In a microscope's focus knob, a turning carrier disc must be joined to a central tube, over a gear wheel that lies between them. Heights are from the carrier's outer face. The carrier is 49.97 mm across. A washer and clip up to 20.5 mm across fill the first 2.2 mm; the wheel, 20.4 mm across, spans 3.55 to 8.55. The tube's end, 5.83 mm across, must be gripped from 8.8 to 11.8, and a 2.97 mm shaft running through it needs a bearing. A pinion 6.0 mm across stands 12.6 mm off centre and passes right through; further gears begin at 13.85. Three M3 screws on a 21 mm radius, at 60°, 180° and 300° from the pinion, clamp a knob at height 3. A fixed rim of 53.8 mm bore surrounds the carrier's edge. The joint carries up to 1.3 N m; make 1,000 a year.

The joint has to step over the wheel and still hold the tube true to the carrier, so I make a flanged cap. Its 3 mm flange has a short lip, bored 50 mm, that registers on the carrier. The crown is 30 mm outside and 22 mm inside, which clears the wheel by 0.8 mm all round.

The crown's roof holds a 5.8 mm seat, 0.03 mm tight on the tube, and beyond it a 3 mm bore, 1.5 mm long, that bears the fine shaft. In a sharp mouth the tube, whose end is square, could start askew and shave the brass. So the mouth has a 0.1 mm chamfer at 45°, which opens it to 6.0 mm, 0.17 mm wider than the tube. Cut into the grip, the chamfer would cost 0.1 mm of it, so I set the roof's underside at 8.7, which still clears the wheel by 0.15 mm. The tube stops 0.5 mm short of the seat's floor, and the grip from 8.8 to 11.8 stays whole. The roof ends at 13.8 mm, just short of the next gears. An 8 mm hole lets the pinion through with 1 mm to spare; it breaks out of the crown's side, which costs no function.

Brass C360 turns cleanly and is a fair bearing for a steel shaft. The crown is turned first. Register and seats then follow in one chucking, so they are concentric.

CAD program (build123d, mm):

```python
"""Gear bridge. The carrier's outer face, from which the brief's heights run, is at z = 70; the pinion lies on +x."""

from build123d import *

FINE_M = 0.3
SMALL_Z = 18
LARGE_Z = 66
POST_R = FINE_M * (SMALL_Z + LARGE_Z) / 2
KNOB_AT = 73
GEARS_AT = 81.8
KNOB_BOLT_R = 21
CARRIER_END = 70
CUT = Mode.SUBTRACT
TOP_END = (Align.CENTER, Align.CENTER, Align.MAX)
UP = (0, 0, 1)
DOWN = (0, 0, -1)


def at(x, y, z, way=UP):
    """A place whose z points along way."""
    return Location(Plane((x, y, z), (0, 1, 0) if abs(way[0]) == 1 else (1, 0, 0), way))


def holes(d, depth, places, head=None, sink=False):
    """Holes that go down from each place; head: a counterbore's size and depth; sink: for a countersunk screw."""
    with Locations(*places):
        Cylinder(d / 2, depth, align=TOP_END, mode=CUT)
        if head:
            Cylinder(head[0] / 2, head[1], align=TOP_END, mode=CUT)
        if sink:
            Cone(d / 2, sink / 2, (sink - d) / 2, align=TOP_END, mode=CUT)


def turn(*outline, edge=0.3, mode=Mode.ADD):
    """Revolves an outline of (diameter, z), with its outside corners broken."""
    points = [Vector(d / 2, z) for d, z in outline]
    way = sum(a.cross(b).Z for a, b in zip(points, points[1:] + points[:1]))
    broken = []
    for a, b, c in zip(points[-1:] + points, points, points[1:] + points[:1]):
        u, v = a - b, c - b
        sharp = edge and b.X and v.cross(u).Z * way > 0 and u.get_angle(v) < 100 and min(u.length, v.length) > 2.5 * edge
        broken += [b + u.normalized() * edge, b + v.normalized() * edge] if sharp else [b]
    with BuildSketch(Plane.XZ) as s:
        Polygon(*(broken if way > 0 else broken[::-1]), align=None)
    revolve(s.sketch, Axis.Z, mode=mode)


def stepped(start, outside, inside=(), edge=0.3):
    """A turned body from start upward; outside and inside list each (diameter, z where it ends)."""
    def side(steps):
        return [p for (d, z), z0 in zip(steps, [start] + [z for _, z in steps]) for p in ((d, z0), (d, z))]
    turn(*side(outside), *side(inside or [(0, outside[-1][1])])[::-1], edge=edge)


def knob_bolts(z):
    return [Rot(0, 0, a) * Pos(KNOB_BOLT_R, 0, z) for a in (60, 180, 300)]


top = GEARS_AT + 2
with BuildPart() as p:
    stepped(CARRIER_END - 1.5, [(52, KNOB_AT), (30, top)], [(50, CARRIER_END), (22, GEARS_AT - 3.1), (3, top)], 0.2)
    holes(5.8, 3.6, [at(0, 0, GEARS_AT - 3.1, DOWN)], sink=6)  # the chamfer leads the tube in, and ends where the grip starts
    holes(3.4, 3, knob_bolts(KNOB_AT))
    holes(8, top - CARRIER_END, [Pos(POST_R, 0, top)])

result = p.part
```
